- Needed: 30,000 springs a year, each pressing a loose core half up against its mate in a current transformer's jaw.
- Datum: middle of the core's underside with the jaw shut.
- Travel: the core rises 1.6 mm when the jaw opens and can sink 0.9 mm.
- Force: 20 to 25 N at the datum, and between 10 and 40 N over the whole travel.
- Floor: nylon, 2.9 mm below the datum at 24 mm each side of the middle, and slightly lower at the centre.
- Room: 56 mm long; four pads, 20 mm each side of the middle, leave 16.5 mm across.
- It must not scrape into the floor as it works.
- Indoors, damp possible, warm from the coil.

With under 3 mm of height, a coil spring has no room to work, but a bowed leaf can use the full length. I take 301 spring strip, 0.4 mm thick and 16 mm wide. It is sheared to length and bowed, so its long edges need no cutting. It lies between the pads with 0.25 mm a side.

On feet 48 mm apart the stiffness is 48 × 190,000 × 0.085/48³ = 7 N/mm. Forming 16° more bend into the crown than it has when fitted gives 3.3 mm of deflection, so 23 N. With the core fully up about 12 N remains; fully down it is 29 N.

The worst stress is then 29 × 48/4 divided by 0.427 mm³, about 815 MPa, which hard 301 takes elastically.

Fitted, the two arms slope at 6.1°. The last 2.5 mm at each end turns up by 10°, so that a rounded bend slides on the nylon and not a sheared edge.

The model, in OpenSCAD:

```openscad
// Leaf spring. A bowed leaf as fitted; z = 0 is the top of its crown.

$fn = 96;

LEAF_T = 0.4;
LEAF_W = 16;
LEAF_FOOT_X = 24;
LEAF_TIP = 2.5;
LEAF_R = 6;
LEAF_ANGLE = 6.1;
LEAF_TIP_ANGLE = 10;  // the tips stay off the floor when the jaw is open

middle = LEAF_R + LEAF_T / 2;
apex = middle / cos(LEAF_ANGLE) - LEAF_R - LEAF_T;
foot = apex - LEAF_FOOT_X * tan(LEAF_ANGLE);
tip = [LEAF_FOOT_X + LEAF_TIP * cos(LEAF_TIP_ANGLE), foot + LEAF_TIP * sin(LEAF_TIP_ANGLE)];

// centres of the bends at the crown and at the right foot
crown_centre = [0, -LEAF_R - LEAF_T];
foot_turn = LEAF_ANGLE + LEAF_TIP_ANGLE;
foot_lean = (LEAF_TIP_ANGLE - LEAF_ANGLE) / 2;
foot_centre = [LEAF_FOOT_X, foot] + middle / cos(foot_turn / 2) * [-sin(foot_lean), cos(foot_lean)];

steps = ceil($fn / 8);  // facets per bend

function reversed(p) = [for (i = [len(p) - 1 : -1 : 0]) p[i]];
function mirrored(p) = [for (q = p) [-q[0], q[1]]];

function crown_arc(r) = [
    for (i = [0 : steps])
        let (a = LEAF_ANGLE * (2 * i / steps - 1))
        crown_centre + r * [sin(a), cos(a)]
];

function foot_arc(r) = [
    for (i = [0 : steps])
        let (a = -LEAF_ANGLE + foot_turn * i / steps)
        foot_centre + r * [sin(a), -cos(a)]
];

// One face of the leaf from left to right, d above the middle of its thickness
function face(d) =
    let (right = concat(
        foot_arc(middle - d),
        [tip + d * [-sin(LEAF_TIP_ANGLE), cos(LEAF_TIP_ANGLE)]]
    ))
    concat(reversed(mirrored(right)), crown_arc(middle + d), right);

module leaf() {
    rotate([90, 0, 0])
        linear_extrude(height = LEAF_W, center = true)
            polygon(concat(face(-LEAF_T / 2), reversed(face(LEAF_T / 2))));
}

leaf();
```
